Users of a vacuum pump set its ballast air with a knob. Design the spindle below the knob. Heights are from the housing's top face.

- Chamber floor at −20. In it is a seat 11 diameter × 1.6 deep with an O-ring of 7 × 2, then a 4 mm air hole going down.
- Shut: the O-ring is closed off and metal stops the travel.
- Open: after six turns, with at least 7 mm² for air, growing evenly on the way.
- A brass bush guides the spindle: M10 × 1 thread from −1 to 10, and below it a 16 mm bore down to −11 with a flat roof at −1 as the opening stop.
- An O-ring of 12.5 × 2 must run in that bore and hold the setting by drag.
- The knob is pressed on between 15 and 23.5. Its socket is 7.92 round, with flats 5.92 apart.
- Moist air; 3,000 a year.

Moist air and a fine thread call for stainless steel. Type 303 machines freely, so the spindle is turned in one piece and its two flats are milled.

The head is 15.8 in diameter, to slide in the 16 bore. Shut, it lies on the chamber floor and presses the seat's O-ring from 2 to 1.6. Its top is then at −7, so it meets the bush's roof after 6 mm, which is six turns of the 1 mm pitch.

The needle below does the metering. It tapers from 3.8 to 2.4 over 6 mm, so the gap in the 4 mm hole grows steadily from 1.2 to 7.7 mm². At full opening its tip is still 0.4 mm inside the hole.

A groove 12.6 in diameter and 2.6 wide near the head's top carries the drag ring. Above the thread the stem is 8 in diameter with flats 6 apart, 0.08 over the knob's socket, for the press fit.

The model, in CadQuery:

```python
"""Ballast spindle. Shut: the head lies on the chamber's floor and presses the O-ring that lies in the seat. The stem's knurl, which grips the knob, is not drawn."""

import cadquery as cq

M10_FINE = (10, 1, 9)
KNOB_H = 23.5
KNOB_WALL = 2.5
KNOB_Z = 2.5
STEM_FROM = 11.5
VALVE_FLOOR = -20
HEAD_D = 16
HEAD_TOP = -7
NEEDLE_D = 3.8
NEEDLE_TIP_D = 2.4
NEEDLE_L = 8
STEM_D, STEM_FLAT, STEM_TOP = 8, 3, KNOB_Z + KNOB_H - KNOB_WALL
HEAD_GROOVE = (12.6, -11, -8.4)  # diameter, from, to


def turned(profile):
    """Revolves corners (diameter, z) about Z."""
    return (
        cq.Workplane("XZ")
        .polyline([(d / 2, z) for d, z in profile])
        .close()
        .revolve(360, (0, 0), (0, 1))
    )


def flats(across, z0, z1):
    """The material to cut away on both sides of the flats."""
    return (
        cq.Workplane("XY", origin=(0, 0, z0))
        .pushPoints([(s * (across / 2 + STEM_D / 2), 0) for s in (-1, 1)])
        .rect(STEM_D, 2 * STEM_D)
        .extrude(z1 - z0)
    )


d, head, (groove, g0, g1) = M10_FINE[0], HEAD_D - 0.2, HEAD_GROOVE
spindle = turned([
    (0, VALVE_FLOOR - NEEDLE_L),
    (NEEDLE_TIP_D, VALVE_FLOOR - NEEDLE_L),
    (NEEDLE_D, VALVE_FLOOR - 2),
    (NEEDLE_D, VALVE_FLOOR),
    (head, VALVE_FLOOR),
    (head, g0),
    (groove, g0),
    (groove, g1),
    (head, g1),
    (head, HEAD_TOP),
    (d - 1.6, HEAD_TOP),
    (d - 1.6, HEAD_TOP + 2),
    (d, HEAD_TOP + 2),
    (d, STEM_FROM - 0.7),
    (d - 1.4, STEM_FROM),
    (STEM_D, STEM_FROM),
    (STEM_D, STEM_TOP - 0.5),
    (STEM_D - 1, STEM_TOP),
    (0, STEM_TOP),
])

result = spindle.cut(flats(2 * STEM_FLAT, STEM_FROM + 1, STEM_TOP))
```
